Inside a robot vacuum cleaner's dirt bin, this piece separates the dirt room from the clean air. Heights are from the bin walls' top edge; positions are millimetres left of the robot's middle and behind its centre. A flat cover lies above it at +2.2 mm; over the filter the cover has a hinged lid, whose two ribs reach down to the filter's frame at −5.8 mm. A filter, 104 by 36 by 12 mm with 4 mm of soft foam round it, is centred at (−33, 105) and lifts out upward. A fan with a 50 mm impeller hangs at (68, 110), its housing's top at −7.8 mm, on screws at (41, 123), (46, 88) and (91, 87). A latch plate resting at 0 moves down 3 mm on a spring 8 mm across and 11.8 mm long at (0, 150), led by a 4 mm pin that reaches −14.8 mm. The door's foam seals against its front edge at 71 mm, down to −7.5 mm. The door's hinge pins lie in notches in the bin walls at (±103, 68), which this piece closes from above. The cover's four screw cups, 8.4 mm across, pass through it at (±94, 76.5), (−48, 148) and (36, 143), and the fan's two contact legs at (53, 146) and (70, 146). Suction is 1.2 kPa; 300,000 a year.

Any joint between filter and fan could let dust past, so the filter's well, the clean-air channel and the fan's seat are one PC-ABS moulding.

The well's mouth is 109.8 by 41.8 mm, which squeezes the foam from 4 to 2.9 mm. Its 2 mm floor has four windows of 23 by 33 mm, 30 cm² in all, and the bars between them carry the filter. Suction lifts it with about 5.5 N, so the ribs of the lid above must hold it down. Above the filter a channel 8 mm deep leads across to a 26 mm hole over the impeller.

A separate box holds the latch. The spring stands round a blind tube that guides the pin and keeps dirt out, and two ribs stop the latch after 3 mm.

A lintel at the front gives the door's foam its upper seat. The plate is 2.2 mm thick, and every pocket opens upward or downward, so a two-plate mould does.

CAD program (CadQuery, mm):

```python
"""Bin top. Heights are from the floor: the bin walls' top edge is at z = 63.8. x points to the robot's left, y to its rear."""

import math
import cadquery as cq

DRAFT = 0.6  # degrees, on moulded walls over 3 high
CLEAR = 2.5
LEAD_IN = 0.4                               # chamfer at the mouth of a bore
RIM_R = 171.4
RELEASE_TRAVEL = 3
PAD_SIZE = (15, 17)
BIN_X = 104.4
BIN_FRONT = 66
BIN_TOP = 63.8
BIN_PLATE = 66
FILTER_BOX = (-88, 22, 84, 126)
FILTER_Z = 46
PLENUM_Z = 58
FAN = (68, 110)
DOOR_X = 94
DOOR_SEAT = 71
LINTEL_Z = 56.3
BIN_SCREWS, BIN_PADS = [(-DOOR_X, 76.5), (DOOR_X, 76.5), (-48, 148), (36.2, 143)], [(53, 138), (70, 138)]
LATCH_Y = 143
LATCH_SPRING = (0, 150)
LATCH_FLOOR = 52
LATCH_PIN_D = 4
LATCH_PIN_END = 49


def polar(r, angle, centre=(0, 0)):
    return (centre[0] + r * math.cos(math.radians(angle)), centre[1] + r * math.sin(math.radians(angle)))


def both(*points):
    """Each point and its mirror image in the robot's middle plane."""
    return [(s * p[0], *p[1:]) for p in points for s in (1, -1)]


def rect(x0, x1, y0, y1, r=0):
    sketch = cq.Sketch().push([((x0 + x1) / 2, (y0 + y1) / 2)]).rect(x1 - x0, y1 - y0).reset()
    return sketch.vertices().fillet(r).reset() if r else sketch


def pads(points, w, h):
    return cq.Sketch().push(points).rect(w, h).reset()


def discs(points, d):
    return cq.Sketch().push(points).circle(d / 2).reset()


def disc(d, at=(0, 0)):
    return discs([at], d)


def prism(sketch, z0, z1, taper=None):
    """Solids with the sketch's size at z0 that narrow toward z1 by the taper (the usual draft, if they are over 3 high)."""
    if taper is None:
        taper = DRAFT if abs(z1 - z0) > 3.01 else 0
    return cq.Workplane("XY", origin=(0, 0, z0)).placeSketch(sketch).extrude(z1 - z0, taper=taper)


VOLUTE_SCREWS = [polar(r, a, FAN) for r, a in ((30, 155), (31, 225), (32.6, 315))]

x0, x1, y0, y1 = FILTER_BOX


def latch_box(more=0):
    return rect(-24 - more, 24 + more, LATCH_Y - 9 - more, 164.4 + more, 2 + more)


def well(m):
    return rect(x0 - m, x1 + m, y0 - m, y1 + m, 1 + m)


def plenum(m, z0, z1):
    duct = prism(rect(x0 - m, 96 + m, y0 - m, y1 + m, 1 + m), z0, z1)
    return duct.union(prism(disc(61 + 2 * m, FAN), z0, z1))


plate = (
    prism(rect(-BIN_X, BIN_X, BIN_FRONT + 3.6, 190), BIN_TOP, BIN_PLATE)
    .union(prism(pads(both((BIN_X - 1.2, BIN_FRONT + 2)), 2.4, 6), BIN_TOP, BIN_PLATE))
    .intersect(prism(disc(2 * (RIM_R - 2.5)), BIN_TOP, BIN_PLATE))
)

# lintel for the door's gasket
lintel = prism(rect(0.3 - DOOR_X, DOOR_X - 0.3, DOOR_SEAT, DOOR_SEAT + 1.4), BIN_TOP, LINTEL_Z).cut(
    prism(discs(BIN_SCREWS, 9), BIN_TOP, LINTEL_Z, -DRAFT)
)

filter_slots = (
    cq.Workplane("XY", origin=(0, 0, FILTER_Z))
    .pushPoints([(x0 + 16 + k * (x1 - x0 - 32) / 3, (y0 + y1) / 2) for k in range(4)])
    .rect(23, y1 - y0 - 9)
    .extrude(-2)
    .edges("|Z")
    .fillet(2)
)

part = (
    plate
    .union(lintel)
    .union(plenum(2, BIN_TOP, PLENUM_Z - 2))
    .union(prism(well(1.9), PLENUM_Z - 2, FILTER_Z - 2))
    .union(prism(latch_box(2), BIN_TOP, LATCH_FLOOR - 2))
    .cut(plenum(0, BIN_PLATE, PLENUM_Z))
    .cut(prism(well(-0.1), PLENUM_Z, FILTER_Z))
    .cut(prism(latch_box(), BIN_PLATE, LATCH_FLOOR))
    .cut(filter_slots)
    .cut(prism(disc(26, FAN), PLENUM_Z, PLENUM_Z - 2))
    .cut(prism(discs(VOLUTE_SCREWS, CLEAR), PLENUM_Z, PLENUM_Z - 2))
)

# the spring stands round a blind tube that guides the latch's pin
mouth, bore_r = LATCH_FLOOR + 3, (LATCH_PIN_D + 0.1) / 2
pin_bore = (
    cq.Workplane("XZ", origin=(*LATCH_SPRING, 0))
    .polyline([(0, mouth), (bore_r + LEAD_IN, mouth), (bore_r, mouth - LEAD_IN), (bore_r, mouth - 1), (0, mouth - 1)])
    .close()
    .revolve(360, (0, 0, 0), (0, 1, 0))
)
part = (
    part
    .union(prism(disc(6.4, LATCH_SPRING), LATCH_FLOOR, mouth))
    .union(prism(disc(7.4, LATCH_SPRING), LATCH_FLOOR - 2, LATCH_PIN_END - RELEASE_TRAVEL - 2))
    .cut(prism(disc(LATCH_PIN_D + 0.15, LATCH_SPRING), mouth, LATCH_PIN_END - RELEASE_TRAVEL - 0.5))
    .cut(pin_bore)
    .union(prism(pads(both((10, LATCH_Y + 8)), 1.6, 16), LATCH_FLOOR, BIN_TOP - RELEASE_TRAVEL))
    .cut(prism(pads([(x, y + PAD_SIZE[1] / 2) for x, y in BIN_PADS], 6, 4), BIN_PLATE, BIN_TOP))
    .cut(prism(discs(BIN_SCREWS, 8.8), BIN_TOP, BIN_PLATE))
)

result = part
```
